A robot's camera head is open at the back. This part closes it and carries the camera, so that both go in together. Datum: centre of the open back, Z toward the lenses, X across the short side.

- Head: round-ended outline 119 × 41 mm, walls 2.2 mm. M2.5 threads, 5.7 mm deep, at x 2.5, y ±53.
- Camera: 90 × 25 × 30 mm, 90 g, back face at z 0.75. Two M3 threads, 5 mm deep, at x 0, y ±22.5. Foam in front of the lenses presses it backward.
- It must fit one way round only.
- The outside is handled and wiped, and should carry on the head's shape without sharp edges.
- 400 a year.

What is wanted is a shallow shell with four posts of two heights. Bent sheet would need loose spacers, and a sand casting would be thick beside the head's 2.2 mm walls. Investment casting in A356 gives thin walls and posts in one piece, ready for drilling and paint.

The lid has the head's 119 × 41 mm outline, is 7 mm deep with 2.2 mm walls, and has a 5 mm radius round its back edge. Two 6.5 mm posts end level with the seam. Two 8 mm posts stand 0.75 mm higher and meet the camera's back, so the foam's pressure goes straight into them.

The 6.5 mm posts stand only 0.8 mm from the end walls. Left open, that gap would be a slot about 4 mm deep, too narrow for the casting's ceramic shell to fill soundly. A web 6 mm wide therefore joins each post to its wall, up to the seam.

The depth suits 12 mm countersunk screws throughout: they enter the head by 5.3 mm and the camera by 4.25, just short of the bottom of its threads. The outer screws follow the head's threads, 2.5 mm off centre, so a lid turned round misses them by 5 mm.

The outer screws' heads overlap the rounded back edge. Flush with the flat back, they would stand up to 0.24 mm proud of the rounding, where a hand or cloth would catch. Their countersinks therefore go 0.3 mm deeper; the screws still end within the head's 5.7 mm of thread.

CAD program (build123d, mm):

```python
"""Camera lid. The brief's datum lies at x 94, y 0, z -26 here; the axes point the same way."""

from functools import cache
from build123d import *

CLEAR = {2: 2.4, 2.5: 2.9, 3: 3.4}
FLAT_HEAD = {2: 4.48, 2.5: 5.6, 3: 6.72}
CAMERA_X = 94
HEAD_FACE = 8
HEAD_BACK = -26
HEAD_BACK_SIZE = (119, 41)
HEAD_WALL = 2.2
GLASS_THICK = 1.5
LID = 7
LID_EDGE = 5
LID_SCREWS = 53
LID_OFFSET = 2.5
LID_SINK = 0.3  # the outer screws' heads overlap the rounded back edge
CAMERA = (90, 25, 30)
CAMERA_SCREWS = 45
GASKET_THICK = 2.5
GASKET_SQUEEZE = 0.3
CAMERA_FROM = HEAD_FACE - GLASS_THICK - GASKET_THICK * (1 - GASKET_SQUEEZE) - CAMERA[2]  # the camera's back; glass and squeezed foam lie in front of the camera
UP, DOWN = (Align.CENTER, Align.CENTER, Align.MIN), (Align.CENTER, Align.CENTER, Align.MAX)


def spots(points, z, flip=False):
    return [Pos(x, y, z) * Rot(180 * flip, 0, 0) for x, y in points]


def rod(d, z0, z1, mode=Mode.ADD):
    with Locations((0, 0, z0)):
        Cylinder(d / 2, z1 - z0, align=UP, mode=mode)


def bore(d, depth):
    Cylinder(d / 2, depth, align=DOWN, mode=Mode.SUBTRACT)


def countersunk(d, depth, sink=0.0):
    top = FLAT_HEAD[d] / 2 + sink + 0.3
    with Locations((0, 0, 0.3)):
        bore(CLEAR[d], depth + 0.3)
        Cone(d / 2, top, top - d / 2, align=DOWN, mode=Mode.SUBTRACT)


def oval(size, z, less=0.0):
    """An outline of the camera's head."""
    with BuildSketch(Plane((CAMERA_X, 0, z))) as outline:
        SlotOverall(size[0] - 2 * less, size[1] - 2 * less, rotation=90)
    return outline.sketch


def lid_spots():
    return [(CAMERA_X + LID_OFFSET, y) for y in (-LID_SCREWS, LID_SCREWS)]


def camera_screw_spots():
    return [(CAMERA_X, y) for y in (-CAMERA_SCREWS / 2, CAMERA_SCREWS / 2)]


@cache
def lid_blank():
    with BuildPart() as lid:
        extrude(oval(HEAD_BACK_SIZE, HEAD_BACK), amount=-LID)
        fillet(lid.edges().group_by(Axis.Z)[0], LID_EDGE)
        offset(amount=-HEAD_WALL, openings=lid.faces().sort_by(Axis.Z)[-1])
        with Locations(lid_spots()):
            rod(6.5, HEAD_BACK - LID + 1, HEAD_BACK)
        reach = HEAD_BACK_SIZE[0] / 2 - HEAD_WALL + 0.1 - LID_SCREWS
        for (x, y), outward in zip(lid_spots(), (Align.MAX, Align.MIN)):
            with Locations((x, y, HEAD_BACK)):
                Box(6, reach, LID - 2, align=(Align.CENTER, outward, Align.MAX))  # web to the end wall: a slot there would be too narrow to cast
        with Locations(camera_screw_spots()):
            rod(8, HEAD_BACK - LID + 1, CAMERA_FROM)
    return lid.part


with BuildPart() as lid:
    add(lid_blank())
    for d, points, sink in ((2.5, lid_spots(), LID_SINK), (3, camera_screw_spots(), 0)):
        with Locations(spots(points, HEAD_BACK - LID, True)):
            countersunk(d, LID + 2, sink)

result = lid.part
```
